Design the vacuum bowl of a 48-tube concentrator, 2,000 a year. Inside is 20 mbar, up to 60 °C, with water and ethanol vapour; it is wiped clean often.

Datum: rotor axis, z = 0 on the floor's inner face, mm. The tubes sweep out to radius 109 at z = 21. A magnetic coupling of radius 38 works through the floor, 2 mm clear on each side. A pivot's M6 screw passes the floor on the axis, and an M12 suction port the wall at 128°, z = 70.

The lid's seal needs a flat ring at z = 94.5, radius 124 to 132, and presses it with 5.4 kN. It hangs by M4 studs on radius 131 in a deck (hole radius 124, top z = 89). The housing's opening has radius 138. A heater band is bonded outside at z 27 to 55.

A bowl without seams cannot leak at one and wipes clean, so I draw it from a single blank of 2.5 mm stainless 316. At 2,000 a year the press tools pay. This steel stands the vapours and, being non-magnetic, lets the coupling work through the floor.

The inside radius is 118, about 9 mm outside the tubes. The floor's corner has a radius of 25. It still clears the tubes by about 8 mm, helps the draw, and cuts the flat floor to a radius of 93. Held stiffly at its edge, that floor sees 0.75 × 0.1 × (93/2.5)² = 104 MPa. The stress is higher at the pivot's hole, so a proof test is needed. The wall is straight from z = 25, below the heater.

The rim reaches radius 137 and is flat from 124, under the whole seal. That leaves a bend of only 3.5 mm radius on its underside, and 2.5 mm stainless would tear if drawn over it. So the bowl is drawn over a radius of about 12 mm, and a second stroke sets the bend and flattens the rim before its edge is trimmed. The 6.2 and 12.2 mm holes are pierced after drawing, which would distort them.

The model, in FreeCAD:

```python
"""Chamber."""

import math

import FreeCAD as App
import Part
from FreeCAD import Vector

bowl_r, bowl_t, floor_z, rim_z, rim_r, floor_corner, rim_corner = 118, 2.5, 110, 204.5, 137, 25, 3.5
port_angle = 128
port_z = 180


def rod(at, way, d, length):
    return Part.makeCylinder(d / 2, length, at, way)


def line(a, b):
    return Part.LineSegment(a, b).toShape()


def bowl_line(out):
    """The chamber's inner face from the axis to the rim, moved outward by out; z = 0 is the floor."""
    depth = rim_z - floor_z
    r, low, high = bowl_r + out, -out, depth - out
    r1, r2 = floor_corner + out, rim_corner + bowl_t - out
    k = math.sqrt(0.5)
    a = Vector(r - r1, 0, low)
    a_mid = Vector(r - r1 + r1 * k, 0, low + r1 - r1 * k)
    b = Vector(r, 0, low + r1)
    c = Vector(r, 0, high - r2)
    c_mid = Vector(r + r2 - r2 * k, 0, high - r2 + r2 * k)
    d = Vector(r + r2, 0, high)
    return [
        line(Vector(0, 0, low), a),
        Part.Arc(a, a_mid, b).toShape(),
        line(b, c),
        Part.Arc(c, c_mid, d).toShape(),
        line(d, Vector(rim_r, 0, high)),
    ]


edges = bowl_line(0) + bowl_line(bowl_t)
edges.append(line(Vector(0, 0, 0), Vector(0, 0, -bowl_t)))
edges.append(line(Vector(rim_r, 0, rim_z - floor_z), Vector(rim_r, 0, rim_z - floor_z - bowl_t)))
profile = Part.Face(Part.Wire(Part.sortEdges(edges)[0]))
bowl = profile.revolve(Vector(0, 0, 0), Vector(0, 0, 1), 360)

drain = rod(Vector(0, 0, 0), Vector(0, 0, -1), 6.2, bowl_t)
port = rod(Vector(bowl_r - 2, 0, port_z - floor_z), Vector(1, 0, 0), 12.2, 6)
port.rotate(Vector(0, 0, 0), Vector(0, 0, 1), port_angle)

result = bowl.cut(drain).cut(port)
Part.show(result)
```
